Six open shelves are fixed to the outside of a wardrobe along one edge only. This board joins their rear edges and takes its share of the load to the floor.

- Datum: the wardrobe's outer face and the floor.
- The shelves are 15 mm thick, centred at height 10.5 and then every 336.4 mm. They reach 280 mm out.
- Their rear edges lie in one plane and take 4 mm screws 70 and 210 mm out.
- There is 18 mm of depth behind that plane.
- The board may reach 280 mm out and 1,700 mm up, level with the top shelf.
- It stands on one nylon glide, 40 x 15 x 3 mm, centred 258 mm out.
- Each shelf carries 50 N, so at worst 300 N comes down here.
- The outer edge is seen and brushed against.
- Yearly need: 3,000.

Strength is not the problem: 300 N on a section of 279.5 x 15 mm is under 0.1 MPa. The board has to hold a glide in its lower edge and keep the shelves in line, and it has to look finished from the side.

Plywood takes the glide's screw in its edge without splitting as readily as chipboard does. At 15 mm the board is as thick as the glide is wide, and it stays inside the depth allowed.

It is a sawn rectangle 1,697 mm high, 3 mm short of the full height for the glide. The width is 279.5 mm, so that a 0.5 mm band on the outer edge brings it level with the shelves.

Twelve countersunk holes let the screws in from behind, two to a shelf, each with 25 N to carry. A 40 mm screw then has 25 mm of grip in the shelf, and no heads show in the open places.

CAD program (CadQuery, mm):

```python
"""Back board."""

import cadquery as cq

HEIGHT = 1700
BAND = 0.5  # edge band on the cut edges that show; sizes hold over it
FOOT_H = 3
FOOT_INSET = 22
OPEN_W = 280
OPEN_T = 15
TIERS = 5
TIER_PITCH = (HEIGHT - FOOT_H - OPEN_T) / TIERS
TIER_Z = [FOOT_H + OPEN_T / 2 + k * TIER_PITCH for k in range(TIERS + 1)]
TIER_BACK_SCREWS = (-70, -210)  # along the back board
PILOT_FOOT = (1, 19)  # radius, depth
CLEAR_R, SINK_R = 2.25, 4  # for 4 mm screws

board = (
    cq.Workplane("XY", origin=(BAND - OPEN_W, -OPEN_T, FOOT_H))
    .box(OPEN_W - BAND, OPEN_T, HEIGHT - FOOT_H, centered=False)
    .copyWorkplane(cq.Workplane("ZX"))  # z toward the wall
    .pushPoints([(z, x) for z in TIER_Z for x in TIER_BACK_SCREWS])
    .cskHole(2 * CLEAR_R, 2 * SINK_R, 90)
)

pilot_r, pilot_depth = PILOT_FOOT
foot_pilot = (
    cq.Workplane("XY", origin=(FOOT_INSET - OPEN_W, -OPEN_T / 2, FOOT_H))
    .circle(pilot_r)
    .extrude(pilot_depth)
)

result = board.cut(foot_pilot)
```
